- Joins four motors and a stack of circuit boards inside a drone's plastic shell, and spreads the boards' heat: 17 W lasting, 43 W at the peak.
- Datum: body axis at the rear face, x and y across.
- Motors at (±75, ±75), base 25 mm across, four M3 screws on a 16 mm circle along x and y; the shaft's end needs a 7 mm opening. Each pushes forward with 17 N.
- Boards: M3 at (±15.25, ±15.25). Heat bars: M2 at (±7, ±13).
- Shell screws M2: radius 28.5 on x and y, radius 85 on the diagonals. A 1.6 mm peg in the shell, radius 31.7 at 45°, allows one position only.
- A sleeved capacitor, 15 mm across, passes through the centre; two 4 mm leads pass at (−20, ±4.4).
- Room: bore 61.8 mm, where ribs midway between the axes and the diagonals reach in to radius 28.4 and thin signal leads pass at (25.8, ±11); fins 7.6 mm wide inside and narrower near the pods, pods 25.8 mm outside with a wall to be kept.
- 300 a year.

Strength and heat both point to metal: aluminium 7075-T6 plate, 5 mm thick, routed and drilled in one set-up, then anodised.

The arms narrow from 7.2 to 5 mm to fit the fins. The weakest section is at the peg's hole, where 4.6 mm of width is left. With no help from the shell, 17 N × 74.4 mm / (4.6 × 5² / 6) = 66 MPa, against a yield of about 500.

Moulded shells vary in shrinkage, so only the arms' flanks locate the cross. The motor pads are 22.2 mm across and stay clear of the pods' walls, and the holes at radius 85 are 2.6 mm for M2. Round each of these the arm widens to a 6.4 mm eye.

Four windows of 7 × 16 mm round the hub pass the supply leads and cooling air. Inside corners have a radius of 2 mm or more for the cutter.

The part in build123d (millimetres):

```python
"""Carrier."""

import math
from build123d import *

TUBE_R = 32.5
MOTOR_PITCH = 150
MOTOR_R = MOTOR_PITCH / math.sqrt(2)
FIN_ANGLE = 45
TAIL_SCREW_R = 28.5
M3_CLEAR = 3.2
M2_MEDIUM, M2_COARSE = 2.4, 2.6  # ISO 273
CARRIER_T = 5
CARRIER_CORNER_R = 2
CARRIER_HUB_R, EAR_R, EAR_W = 26.5, 30.6, 8
ARM_ROOT_W, ARM_TIP_W, ARM_END_R, PAD_R, PAD_HOLE_D = 7.2, 5, 95.8, 11.1, 7
ARM_SCREW_R, ARM_EYE_D = 85, 6.4  # each arm is screwed to its fin beside the pod; the motor's leads part round the screw
WINDOW_AT, WINDOW_W, WINDOW_L, WINDOW_R = 20, 7, 16, 3
CAPACITOR_HOLE_D = 15
KEY_R = 31.7
MOTOR_HOLES = 16
ROTORS = [(135, -1, 87), (45, 1, 75), (315, -1, 89), (225, 1, 89)]  # fin angle, sense seen from the nose, first blade's angle
STACK_PITCH = 30.5
BRIDGE_Y = 13
BRIDGE_SCREW_PITCH = 14


def polar(r, angle):
    return r * math.cos(math.radians(angle)), r * math.sin(math.radians(angle))


def carrier_outline(pad_r=PAD_R):
    with BuildSketch() as arm:
        Polygon((CARRIER_HUB_R - 2, -ARM_ROOT_W / 2), (ARM_END_R, -ARM_TIP_W / 2), (ARM_END_R, ARM_TIP_W / 2), (CARRIER_HUB_R - 2, ARM_ROOT_W / 2), align=None)
        with Locations((MOTOR_R, 0)):
            Circle(pad_r)
        with Locations((ARM_SCREW_R, 0)):
            Circle(ARM_EYE_D / 2)
    with BuildSketch() as outline:
        with PolarLocations(0, 2):
            Rectangle(2 * TUBE_R, EAR_W, rotation=90)
            Rectangle(2 * TUBE_R, EAR_W)
        Circle(EAR_R, mode=Mode.INTERSECT)
        Circle(CARRIER_HUB_R)
        with PolarLocations(0, 4, FIN_ANGLE):
            add(arm.sketch)
        fillet(outline.vertices().filter_by(lambda v: math.hypot(v.X, v.Y) < MOTOR_R and min(abs(v.X), abs(v.Y)) > 1), CARRIER_CORNER_R)
    return outline.sketch


MOTOR_AXES = [polar(MOTOR_R, angle) for angle, _, _ in ROTORS]
MOTOR_SCREWS = [(x + dx, y + dy) for x, y in MOTOR_AXES for dx, dy in (polar(MOTOR_HOLES / 2, 90 * k) for k in range(4))]
TAIL_SCREWS = [polar(TAIL_SCREW_R, 90 * k) for k in range(4)]
ARM_SCREWS = [polar(ARM_SCREW_R, angle) for angle, _, _ in ROTORS]
BRIDGE_SCREWS = [(sx * BRIDGE_SCREW_PITCH / 2, sy * BRIDGE_Y) for sy in (-1, 1) for sx in (-1, 1)]
KEY_HOLE = polar(KEY_R, FIN_ANGLE)
STACK_HOLES = [(sx * STACK_PITCH / 2, sy * STACK_PITCH / 2) for sx, sy in ((-1, 1), (1, 1), (1, -1), (-1, -1))]

with BuildPart() as carrier:
    with BuildSketch():
        add(carrier_outline())
        with PolarLocations(WINDOW_AT, 4):
            RectangleRounded(WINDOW_W, WINDOW_L, WINDOW_R, mode=Mode.SUBTRACT)
    extrude(amount=CARRIER_T)
    Hole(CAPACITOR_HOLE_D / 2)
    with Locations(*STACK_HOLES, *MOTOR_SCREWS):
        Hole(M3_CLEAR / 2)
    with Locations(*MOTOR_AXES):
        Hole(PAD_HOLE_D / 2)
    with Locations(*TAIL_SCREWS, *BRIDGE_SCREWS, KEY_HOLE):
        Hole(M2_MEDIUM / 2)
    with Locations(*ARM_SCREWS):
        Hole(M2_COARSE / 2)

result = carrier.part
```
